Where a drone's boom hangs under the wing's trailing edge, two M4 button-head bolts come down through a metal block in the wing. This plate is bonded on the block, under their heads, in plain view, and stays there when they are out. Dimensions are in mm from the block's front edge and centre line.

- The block is 36 wide and 34 long, and flat on top. It has open holes up to 14 in diameter near the bolts.
- Bolts: 11 back, 11 each side. They are undone whenever the aircraft is packed.
- Behind, a cover 48 wide begins at 34.4, with its top 2 above the block. The two should read as one strip.
- Pull on the two bolts together: 300 N in a hard landing.
- Rain, and handling by hirers.
- Yearly need: 200.

The bolts come out at every packing, and their heads wear what they turn on; the plate takes that wear in place of the block, and it also closes the holes in the block. I laser-cut it from 2 mm 6061-T6, which brings its top level with the cover behind. It is polished, since it shows, and the bare alloy stands rain. It is softer than a steel head, though, so the bolts will leave rings in the polish.

Strength isn't in question. Half of 300 N under a 7.6 mm head with a 4.5 mm hole bears on 29 mm², or 5 MPa. Tightening presses harder: at, say, 1 N m a bolt pulls with about 1250 N, or 42 MPa under its head, and the alloy yields at about 275 MPa.

The outline is 34 x 48 mm. The length covers the block and leaves a seam of 0.4 mm to the cover, and the width continues the cover's edges. The front corners have a radius of 6 mm, so no sharp corner stands on the wing. The rear ones have only 1 mm, so that the seam looks straight. Square laser-cut edges can cut a hand, the lower ones too, since the plate overhangs the block by 6 mm on each side: the whole outline is therefore broken by 0.3 mm, above and below, before the plate is polished. At the top this widens the seam to 0.7 mm. Both holes are plain clearance holes, and the plate has no thread to wear.

The part in CadQuery (millimetres):

```python
"""Rear latch plate."""

import cadquery as cq

SIDES = (1, -1)                   # of the centre line
CLEAR = {2.2: 2.5, 2.9: 3.3, 3: 3.4, 4: 4.5, 5: 5.5}
PLATE_W = 48
PLATE_T = 2
REAR_PLATE_L = 34
REAR_PLATE_CORNER = 6
EDGE_BREAK = 0.3                  # round the whole outline, above and below, before polishing
REAR_PLATE_SCREWS, REAR_PLATE_PITCH = 11, 22

REAR_PLATE_HOLES = [(REAR_PLATE_SCREWS, s * REAR_PLATE_PITCH / 2) for s in SIDES]
corners = (REAR_PLATE_CORNER, 1)

result = (
    cq.Workplane("XY")
    .box(REAR_PLATE_L, PLATE_W, PLATE_T, centered=(False, True, False))
    .edges("|Z and <X").fillet(corners[0])
    .edges("|Z and >X").fillet(corners[1])
    .faces("|Z").edges().chamfer(EDGE_BREAK)
    .faces(">Z").workplane(origin=(0, 0, 0))
    .pushPoints(REAR_PLATE_HOLES)
    .hole(CLEAR[4])
)
```
